- Ties the two front legs of a spraying drone together, and carries a camera and an aerial.
- Datum: mid-length, with y along the part.
- The leg tubes, 20 mm across, pass at y = ±170.6. A two-piece tee on each leg grips this part's end in a 16.05 mm round socket.
- An M4 bolt crosses each tee at y = ±143.6 and squeezes it shut.
- Camera and aerial are held by saddles for a 16 mm round, anywhere along the middle.
- The legs lean inward by 8.5 degrees. A hard landing at three times the loaded weight puts about 400 N on each leg, which on slippery ground pushes each foot outward with about 60 N. The foot is 300 mm down the leg from here and the leg's socket holds it only 105 to 130 mm above, so the pull here is 200 to 320 N.
- Wet, with pesticide and knocks from crops.
- 25,000 a year.

Sockets and saddles already ask for a 16 mm round, so what remains is wall, length and material. I saw it from 6061-T6 tube and anodise it.

The pull is trivial: 320 N on the 55 mm² left beside a bolt hole is about 6 MPa. The 1.5 mm wall is there for the tees, whose bolts squeeze the tube, and for knocks in the field. Solid bar would weigh about three times as much and gain nothing.

It is 312 mm long. Each end stops 14.6 mm short of the leg's axis, so the tube never touches the leg, and 10 mm of metal remains beyond each bolt hole. The two 4.5 mm cross holes are drilled in one jig, since their spacing sets the legs' spacing.

CAD program (FreeCAD, mm):

```python
"""Front brace."""

import math
import FreeCAD as App
import Part
from FreeCAD import Vector

SIDES = (1, -1)  # left, right
Y = Vector(0, 1, 0)
Z = Vector(0, 0, 1)
CLEAR = {3: 3.4, 4: 4.5, 5: 5.5, 6: 6.6, 8: 8.2}
SKID_D = 20
SKID_Y = 212
SPLAY = 8.5
BRACE_D, BRACE_WALL, BRACE_Z, BRACE_SHORT, BRACE_BOLT = 16, 1.5, 287, 14, 27

# Where a leg passes through the plane of the brace: the loops lean inboard by SPLAY
TEE_Y = SKID_Y - (BRACE_Z - SKID_D / 2) * math.tan(math.radians(SPLAY))
BRACE_L = round(2 * (TEE_Y - BRACE_SHORT)) - 1

start = Vector(0, -BRACE_L / 2, 0)
brace = Part.makeCylinder(BRACE_D / 2, BRACE_L, start, Y)
brace = brace.cut(Part.makeCylinder(BRACE_D / 2 - BRACE_WALL, BRACE_L, start, Y))

for s in SIDES:
    at = Vector(0, s * (TEE_Y - BRACE_BOLT), -BRACE_D)
    brace = brace.cut(Part.makeCylinder(CLEAR[4] / 2, 2 * BRACE_D, at, Z))

result = brace
Part.show(result)
```
